The middle piece of a two-stage air ejector catches the jet, draws air in with it and passes both on. Datum: its upstream face; lengths run downstream.

- Upstream neighbour: a jet nozzle with an M18 × 1 stud 7 mm long. Its tip, 3.4 mm across with a 1.8 mm jet, is at 16.5 mm.
- Downstream neighbour: a diffuser with its face at 23 mm, an M18 × 1 thread 8 mm deep, a 17 mm bore, and its entry at 43.5 mm.
- Housing: this part is pushed in through a 22 mm bore and then stands in the open suction chamber.
- First stage: air enters from the chamber to the jet.
- Second stage: air passes on to the diffuser's gap until the vacuum is deep, then a rubber ring, 7.2 × 15.2 × 1 mm, must shut that path by itself. It needs 1 mm of lift.
- Clean, dry air; 500 a year.

Two threads, a tube and a valve seat have to share one axis, so this is a turned part. Acetal cuts cleanly and gives the rubber ring a smooth seat.

Four 7 mm windows let chamber air into a 17 mm room round the jet. They lie between the end of the thread and the room's floor. A 60° cone starts 2.5 mm beyond the jet's tip and leads into a 3.2 mm throat, and the last 8 mm flare to 4.4 mm.

For the second stage, eight 2.5 mm vents run from the room's floor to the end face, on an 11.4 mm circle. The rubber ring covers them with at least 0.5 mm to spare on each side. It slips over an 8 mm bead onto a 7 mm snout, where 2 mm of length gives the 1 mm ring its 1 mm of lift. Windows and vents are drilled in a jig after turning.

CAD program (build123d, mm):

```python
"""Mixing nozzle."""

from math import radians, tan
from build123d import *

M18 = (18, 1)
CARTRIDGE_D = 21.8
ROOM_D = 17
SPIGOT = 7
MIXER_BARREL, MIXER_ROOM, MIXER_END = 23, 19, 41
MIXER_THROAT, MIXER_EXIT, SNOUT_D, BEAD_D = 3.2, 4.4, 7, 8
WINDOW_D, WINDOW_AT, WINDOWS = 7, 13.5, 4
VENT_D, VENT_CIRCLE, VENTS = 2.5, 11.4, 8
FLAP, FLAP_LIFT = (7.2, 15.2, 1), 1
UP = (Align.CENTER, Align.CENTER, Align.MIN)


def turned(corners, rounds=()):
    """A solid of revolution about z. A corner is (radius, z), or (radius, z, R) if an arc leads to it; rounds are (corner, R)."""
    with BuildPart() as solid:
        with BuildSketch(Plane.XZ) as section:
            with BuildLine():
                for start, end in zip(corners, corners[1:] + corners[:1]):
                    RadiusArc(start[:2], end[:2], -end[2]) if len(end) == 3 else Line(start[:2], end)
            make_face()
            for index, radius in rounds:
                fillet(section.vertices().sort_by_distance(corners[index])[0], radius)
        revolve(axis=Axis.Z)
    return solid.part


def male(thread, start, length, way=1):
    """Corners of a threaded spigot that stands on a shoulder at start: relief, thread and chamfer, from the shoulder outward."""
    r, pitch = thread[0] / 2, thread[1]
    root, relief = r - round(0.75 * pitch, 1), 2 if pitch < 1.5 else 3.15
    return [(root, start), (root, start + way * relief), (r, start + way * relief), (r, start + way * (length - r + root)), (root, start + way * length)]


def female(thread, mouth, length, bore, way=1):
    """Corners of a tapped mouth, from the face inward."""
    r = thread[0] / 2
    return [(r + 0.2, mouth), (r, mouth + way * 0.2), (r, mouth + way * length), (bore / 2, mouth + way * length)]


BARREL = CARTRIDGE_D / 2
MIXER_SEAT = MIXER_BARREL + SPIGOT
MIXER_BEAD = MIXER_SEAT + FLAP[2] + FLAP_LIFT
MIXER_OUTSIDE = [(BARREL - 0.3, 0), (BARREL, 0.3), (BARREL, MIXER_BARREL), *male(M18, MIXER_BARREL, SPIGOT), (SNOUT_D / 2, MIXER_SEAT), (SNOUT_D / 2, MIXER_BEAD),
                 (BEAD_D / 2, MIXER_BEAD), (BEAD_D / 2, MIXER_BEAD + 1), (3.2, MIXER_END)]
MIXER_FLARE = [(MIXER_EXIT / 2, MIXER_END), (MIXER_THROAT / 2, MIXER_END - 8)]
MIXER_MOUTH = 5.5  # its 60 degree entry cone

entry = [(MIXER_THROAT / 2, MIXER_ROOM + (MIXER_MOUTH - MIXER_THROAT) / 2 / tan(radians(30))), (MIXER_MOUTH / 2, MIXER_ROOM), (ROOM_D / 2, MIXER_ROOM)]
with BuildPart() as nozzle:
    add(turned(MIXER_OUTSIDE + MIXER_FLARE + entry + female(M18, 0, SPIGOT + 1, ROOM_D)[::-1]))
    # Suction windows
    with Locations((0, 0, WINDOW_AT)), PolarLocations(0, WINDOWS), Locations(Rot(0, 90, 0)):
        Cylinder(WINDOW_D / 2, CARTRIDGE_D, align=UP, mode=Mode.SUBTRACT)
    # The second stage draws through these, past the flap
    with Locations((0, 0, MIXER_ROOM)), PolarLocations(VENT_CIRCLE / 2, VENTS):
        Cylinder(VENT_D / 2, MIXER_SEAT - MIXER_ROOM, align=UP, mode=Mode.SUBTRACT)

result = nozzle.part
```
